This part closes the underside of a flat solid-state drive, clamps its circuit board, takes heat from its lower chips and carries the latch.

Take x from the case's front end, y from the centreline, z from the underside.

- Case: side walls with inner faces at y ±18.2, from x 0 to 305. Their width scatters by 0.25.
- Mouth, the case's rear opening at x 305: the rails of case and cover end 6 inside it, at x 299.
- Board: underside at z 3.96, bare beyond y ±13. Chips hang 1.45 below it with 1.5 pads, to be squeezed by about 0.5. Capacitors start near x 4.
- Ten M1.6 x 6 screws, heads 3.0 x 1.6, at x 12, 82, 152, 222, 292 and y ±15.5. They must reach z 8.1.
- Two 2 mm dowels at (18, 15.8) and (296, 15.8), ending at z 2.23. The rear one sets the position.
- Standard latch tab: x -6.25 to 0, 38.4 wide, 2.2 thick; holes 2.7 for M2.5 screws, counterbored 4.7 x 1.2, at (-3, ±15.1).

The tab takes 100 N lengthwise, acting at y 20.1. Yearly need: 100,000.

A long tray with two rails suits extrusion, and aluminium 6063-T6 carries the heat. The extruded floor is 2.2, as thick as the tab. Milling thins it to 1.5 from x 3 rearward, which leaves 1.01 between chip and floor, so a 1.5 pad is squeezed by 0.49. The pocket's front corners have a 4 mm radius.

Behind the tab I mill the width to 35.8. The 0.3 gaps exceed the case's scatter, so the dowels alone place the cover. The tab's shoulders stand at x -0.2, clear of the case walls. Radius 1.6 reliefs at the tab's root make room for the cutter.

Screw seats are 2.1 deep: heads sit 0.5 below the surface and the tips reach z 8.1. The dowel holes are blind, so the pins stay captive. The rear one is 2.05 and the front one 2.2.

Under the latch screws 1.0 of tab remains. The pull acts at y 20.1, so the nearer screw takes 100 N x 35.2 ÷ 30.2 = 117 N, and bearing is 117 ÷ (2.5 x 1.0) = 47 MPa.

The model, in OpenSCAD:

```openscad
// Cover.

$fn = 96;

LENGTH = 305;
WIDTH = 38.4;
HEIGHT = 9.5;
EDGE = WIDTH / 2;
FLOOR = 1.5;
SIDE = 1.0;
CORNER = 0.4;
PLAY = 0.2;  // between the tab's shoulders and the case's side walls: only the rear dowel places the cover lengthwise
SIDE_PLAY = 0.3;  // between the cover and each side wall; it takes up the extrusion's scatter in width
COVER_Y = EDGE - SIDE - SIDE_PLAY;
COVER_RAIL_Y = 13;
MOUTH = 6;
POCKET_FROM = 3;  // the cover is thinned from here to the mouth; its corners clear the hold-up capacitors
POCKET_R = 4;
RELIEF_R = 1.6;  // cutter relief at the tab's root
SCREWS = [for (i = [0:4], y = [-15.5, 15.5]) [12 + 70 * i, y]];
SCREW_HOLE = 1.8;
BORE = 3.3;
BORE_DEPTH = 2.1;
DOWELS = [[18, 15.8], [296, 15.8]];
COVER_HOLES = [2.2, 2.05];
COVER_HOLE_DEPTH = 2.3;
TAB_L = 6.25;
TAB_T = 2.2;
TAB_HOLE = 2.7;
TAB_BORE = 4.7;
TAB_BORE_DEPTH = 1.2;
TAB_HOLES = [for (y = [4.1, 34.3]) [LENGTH - 308, EDGE - y]];
BOARD_Z = 3.96;
eps = 0.01;

function mirrored(half) =
    concat(half, [for (i = [len(half) - 1:-1:0]) [-half[i][0], half[i][1]]]);

COVER_SECTION = mirrored([[EDGE, 0], [EDGE, BOARD_Z], [COVER_RAIL_Y, BOARD_Z], [COVER_RAIL_Y, TAB_T]]);

module blank() {
    translate([-TAB_L, 0, 0])
        rotate([90, 0, 90])
            linear_extrude(TAB_L + LENGTH)
                offset(r = CORNER) offset(delta = -CORNER)
                    offset(r = -CORNER) offset(delta = CORNER)
                        polygon(COVER_SECTION);
}

module relief() {
    translate([RELIEF_R - PLAY, COVER_Y])
        circle(r = RELIEF_R);
}

module side() {
    // behind the tab it lies between the case's side walls
    translate([0, 0, -eps])
        linear_extrude(BOARD_Z + 2 * eps) {
            translate([-PLAY, COVER_Y])
                square([PLAY + LENGTH + eps, 2 * SIDE]);
            relief();
        }

    // above the tab the reliefs run out to the front
    translate([0, 0, TAB_T])
        linear_extrude(HEIGHT)
            hull() {
                relief();
                translate([-2 * RELIEF_R, 0]) relief();
            }
}

module pocket() {
    translate([POCKET_FROM, -COVER_RAIL_Y, FLOOR])
        linear_extrude(BOARD_Z)
            offset(r = POCKET_R) offset(delta = -POCKET_R)
                square([2 * (LENGTH - POCKET_FROM), 2 * COVER_RAIL_Y]);
}

// counterbored from the underside
module cbore_hole(d, bore, depth) {
    translate([0, 0, -eps]) {
        cylinder(d = d, h = HEIGHT);
        cylinder(d = bore, h = depth + eps);
    }
}

module cover() {
    difference() {
        blank();

        side();
        mirror([0, 1, 0]) side();

        translate([-TAB_L - eps, -EDGE - eps, TAB_T])
            cube([TAB_L + eps, WIDTH + 2 * eps, HEIGHT]);

        translate([LENGTH - MOUTH, -EDGE - eps, FLOOR])
            cube([MOUTH + eps, WIDTH + 2 * eps, HEIGHT]);

        pocket();

        for (at = SCREWS)
            translate(at) cbore_hole(SCREW_HOLE, BORE, BORE_DEPTH);
        for (at = TAB_HOLES)
            translate(at) cbore_hole(TAB_HOLE, TAB_BORE, TAB_BORE_DEPTH);

        for (i = [0:len(DOWELS) - 1])
            translate([DOWELS[i][0], DOWELS[i][1], BOARD_Z - COVER_HOLE_DEPTH])
                cylinder(d = COVER_HOLES[i], h = COVER_HOLE_DEPTH + eps);
    }
}

cover();
```
